If a wafer robot's head overruns its turn, a dog under the head must hit a fixed buffer. Origin: the turn axis, at the underside of the head's 12 mm aluminium plate.
- At mid-travel the dog is opposite the stop. It must touch a buffer after 156 degrees either way, with its whole face at once.
- Two buffers stand back to back. Their faces lie 28 mm either side of the stop's radial line, from radius 76 to 96 and from 8 to 38 mm below the plate.
- The stop's top is 8 mm below the plate; a fixed disc lies at 38 mm. A hub of 75 mm radius turns with the dog.
- The stop's outer wall starts 104 mm out along its radial line. From 30 to 42 mm either side of that line it starts at 96 mm, so its nearest corner is at radius 100.6.
- Blow: 22 J taken in 7 mm, about 6.3 kN at the peak.
- The plate can be drilled, and screws enter from above. 60 a year.

At contact the dog is 180 - 156 = 24 degrees from the stop's line. Flanks at 24 degrees to its own centre line therefore meet the buffers squarely. That gives a wedge 7 mm wide at radius 77 and 26 mm at radius 98. It hangs 36 mm down, 2 mm above the disc. Its outer corners sweep a radius of 98.9 mm and pass the stop's wall by 1.7 mm.

A foot 44 mm wide takes the fixings. It is 7.5 mm thick, so it passes 0.5 mm over the stop.

In aluminium 6061-T6 the wedge sees 6.3 kN about 14.5 mm below the foot, or 91 N m. The blow is square to the flank, so 83 N m of this bends the wedge sideways, on some 10,400 mm⁴, and 37 N m outward, on some 11,300 mm⁴. At the worst corner that makes 104 + 28 = 132 MPa, below yield. One M8 holds the dog up. The blow acts 22 mm below the plate and the foot's edge is 22 mm from that screw, so it also sees about 6.3 kN. Two 5 mm dowels at radius 86, 34 mm apart across the dog, take the shear, on average at 6,300 / (2 x 19.6) = 160 MPa. The blow runs 24 degrees off their line and passes about 7 mm from their middle, so one of them sees some 3.8 kN, or about 195 MPa, which a drawn stainless dowel still bears. Both must work together, so both holes are round and reamed to a position of 0.02 mm, with no slot. Milling in the vise suits the shape.

The model, in build123d:

```python
"""Turn dog."""

import math
from typing import NamedTuple
from build123d import *

PITCH = {3: 0.5, 4: 0.7, 5: 0.8, 6: 1, 8: 1.25, 12: 1.75, 16: 2}
TAP_DRILL = {3: 2.5, 4: 3.3, 5: 4.2, 6: 5, 8: 6.8, 12: 10.2, 16: 14}
DRILL_POINT = 140
DOWN = (0, 0, -1)
CUT = Mode.SUBTRACT
ON = (Align.CENTER, Align.CENTER, Align.MIN)


class Screws(NamedTuple):
    """Like screws: where their heads bear, the way they point, and the grip up to the tapped face."""
    head: str
    d: int
    length: float
    way: tuple
    at: list
    grip: float

    def moved(self, *frames):
        way = (Location((0, 0, 0), frames[0].orientation) * Pos(self.way)).position
        return self._replace(way=tuple(way), at=[tuple((f * Pos(p)).position) for f in frames for p in self.at])

    def side(self, axis, s):
        """Those that lie toward s on an axis."""
        return self._replace(at=[p for p in self.at if p["xyz".index(axis)] * s > 0])

    def places(self, along=0):
        return [Location(Plane(Vector(p) + Vector(self.way) * along, z_dir=self.way)) for p in self.at]

    def threads(self, depth):
        return [{"male": False, "d": self.d, "pitch": PITCH[self.d], "from": tuple(a.position), "to": tuple(b.position)}
                for a, b in zip(self.places(self.grip), self.places(self.grip + depth))]


def pm(size):
    return -size, size


def grid(xs, ys, zs):
    xs, ys, zs = (v if isinstance(v, (tuple, list)) else [v] for v in (xs, ys, zs))
    return [(x, y, z) for x in xs for y in ys for z in zs]


TURN_BUFFER = (20, 30, 22)
TURN_STOP = 156
STOP_WEB_T = 12
BUFFER_R = 86
DOG_R, DOG_H, DOG_FOOT_W, DOG_FOOT_T = (77, 98), 36, 44, 7.5  # its flanks meet the buffers squarely
DOG_SCREW = Screws("Cap", 8, 20, DOWN, [(89, 0, 3.5)], 3.5)
DOG_DOWELS = Screws("Dowel", 5, 12, DOWN, grid(BUFFER_R, pm(17), 6), 6)


def block(x, y, z, mode=Mode.ADD):
    with Locations((sum(x) / 2, sum(y) / 2, sum(z) / 2)):
        Box(abs(x[1] - x[0]), abs(y[1] - y[0]), abs(z[1] - z[0]), mode=mode)


def prism(points, w, plane=Plane.XY, mode=Mode.ADD):
    """An outline drawn out from w[0] to w[1]; a third number in a point is that corner's radius."""
    with BuildSketch(plane.offset(min(w)), mode=Mode.PRIVATE) as outline:
        Polygon(*[p[:2] for p in points], align=None)
        for u, v, radius in [p for p in points if len(p) == 3]:
            fillet(outline.vertices().sort_by_distance((u, v, 0))[0], radius)
    extrude(outline.sketch, abs(w[1] - w[0]), dir=plane.z_dir, mode=mode)


def holes(places, d, depth, point=False):
    with Locations(*places):
        Cylinder(d / 2, depth, align=ON, mode=CUT)
        if point:
            with Locations((0, 0, depth)):
                Cone(d / 2, 0, d / 2 / math.tan(math.radians(DRILL_POINT / 2)), align=ON, mode=CUT)


def tapped(*patterns, through=0):
    for p in patterns:
        depth = through or math.ceil(p.length - p.grip + 2 * PITCH[p.d])
        holes(p.places(p.grip), p.d, depth)
        if not through:
            holes(p.places(p.grip), TAP_DRILL[p.d], depth + 2 * PITCH[p.d], point=True)


def reamed(p, through=0, above=False):
    """The hole for a dowel's end beyond the joint face, or for the end that stands above it."""
    places = p._replace(way=tuple(-Vector(p.way))).places(-p.grip) if above else p.places(p.grip)
    depth = through or (p.grip if above else p.length - p.grip) + 1
    holes(places, p.d, depth)
    if not through:
        holes(places, p.d - 0.2, depth + 0.5, point=True)


short = math.radians(180 - TURN_STOP)
flank = [(r, r * math.tan(short) - (STOP_WEB_T / 2 + TURN_BUFFER[2]) / math.cos(short)) for r in DOG_R]
with BuildPart() as dog:
    block(DOG_R, pm(DOG_FOOT_W / 2), (-DOG_FOOT_T, 0))
    prism(flank + [(x, -y) for x, y in flank[::-1]], (-DOG_H, 0))
    tapped(DOG_SCREW)
    reamed(DOG_DOWELS, through=DOG_FOOT_T)

result = dog.part
```
